Please design the rear end shield of a servo motor that drives a cargo robot's wheel. It holds the rotor's rear bearing, and brake and encoder cover mount on its outside.

Datum: the end face of the motor housing, on the shaft's axis.

- Housing: bore 60.06 mm, outside 76 mm, four M4 threads on a 68 mm circle.
- Bearing 6000 (26 × 8 mm): its inner side lies 3 mm inside the housing. Behind it a wave spring, 1.4 mm high when fitted, pushes with about 150 N.
- Shaft beyond the bearing: 8 mm.
- Brake: body 50 mm in diameter, 1.3 N m, three M3 screws on a 43 mm circle. Its mounting face may lie up to 12 mm outside the housing.
- Encoder cover: bore 54 mm, held by the same four M4 screws. The encoder itself sits on the back of the brake, which centres it.

The rotor runs at 2,865 rpm and loads this bearing with about 100 N. Brake and encoder must run within 0.1 mm of the shaft's axis. 1,000 a year, two per robot.

Everything here is about one axis, so the shield is turned from 6061-T6. The loads are small; concentricity decides the shape.

A spigot of 60.03 mm, 3 mm long, centres it in the housing. Spigot and 26 mm bearing seat are turned in one chucking, so the bearing can't sit off centre by a re-clamping error. The seat is 9.4 mm deep: 8 for the bearing and 1.4 for the spring. The outer ring slides in it, so that the spring can push the rotor forward. Behind the spring 3.6 mm of wall remains, with an 18 mm hole for the shaft.

On the outside stands a rim 2 mm high. Its inside, 50.03 mm, centres the brake, and its outside, 53.97 mm, centres the encoder cover. One small feature thus locates two units.

The flange is 10 mm thick, which gives the brake's M3 screws ample thread. Four 4.5 mm holes let the long M4 screws clamp cover and shield to the housing together.

The model, in CadQuery:

```python
"""End shield, about the shaft's axis. The motor housing's end face lies at z = -157, and the shield's outside looks to -z."""

import cadquery as cq

CLEAR = {3: 3.4, 4: 4.5, 5: 5.5, 6: 6.6, 8: 9, 10: 11, 12: 13}  # clearance holes, ISO 273

BEARINGS = {"6205": (25, 52, 15), "6004": (20, 42, 12), "6002": (15, 32, 9), "6201": (12, 32, 10), "6000": (10, 26, 8)}  # ISO 15
WAVE_H = 1.4
BOND = 0.06  # the gap that the stator's adhesive fills
MOTOR_D = 76
STATOR_D = 60
MOTOR_END = -157
SHIELD_END = -167
REAR_BEARING_Z = -154
BRAKE_D = 50
CAP_ID = 54
RIM_H = 2
PILOT_PLAY = 0.03
SHIELD_SCREWS = dict(radius=68 / 2, startAngle=45, angle=360, count=4)
BRAKE_SCREWS = dict(radius=43 / 2, startAngle=30, angle=360, count=3)


def half_section(points):
    """A turned piece's section through (diameter, z) points."""
    return cq.Workplane("XZ").polyline([(d / 2, z) for d, z in points]).close()


def holes(places, z, d, depth, above=0.5):
    return cq.Workplane("XY", origin=(0, 0, z + above)).polarArray(**places).circle(d / 2).extrude(-depth - above)


_, outside, width = BEARINGS["6000"]
floor, rim = REAR_BEARING_Z - width - WAVE_H, SHIELD_END - RIM_H
shield = (
    half_section([(outside, REAR_BEARING_Z), (STATOR_D + BOND - 0.03, REAR_BEARING_Z), (STATOR_D + BOND - 0.03, MOTOR_END), (MOTOR_D, MOTOR_END), (MOTOR_D, SHIELD_END),
                  (CAP_ID - PILOT_PLAY, SHIELD_END), (CAP_ID - PILOT_PLAY, rim), (BRAKE_D + PILOT_PLAY, rim), (BRAKE_D + PILOT_PLAY, SHIELD_END),
                  (18, SHIELD_END), (18, floor), (outside, floor)])
    .revolve(360, (0, 0, 0), (0, 1, 0))
    .faces(">Z").edges("%CIRCLE").chamfer(0.5)
    .edges("%CIRCLE").edges(cq.selectors.RadiusNthSelector(-1)).chamfer(0.5)
    .faces("<Z").edges("%CIRCLE").chamfer(0.3)
    .cut(holes(SHIELD_SCREWS, MOTOR_END, CLEAR[4], 11))
    .cut(holes(BRAKE_SCREWS, REAR_BEARING_Z, 3, 14))
)

result = shield
```
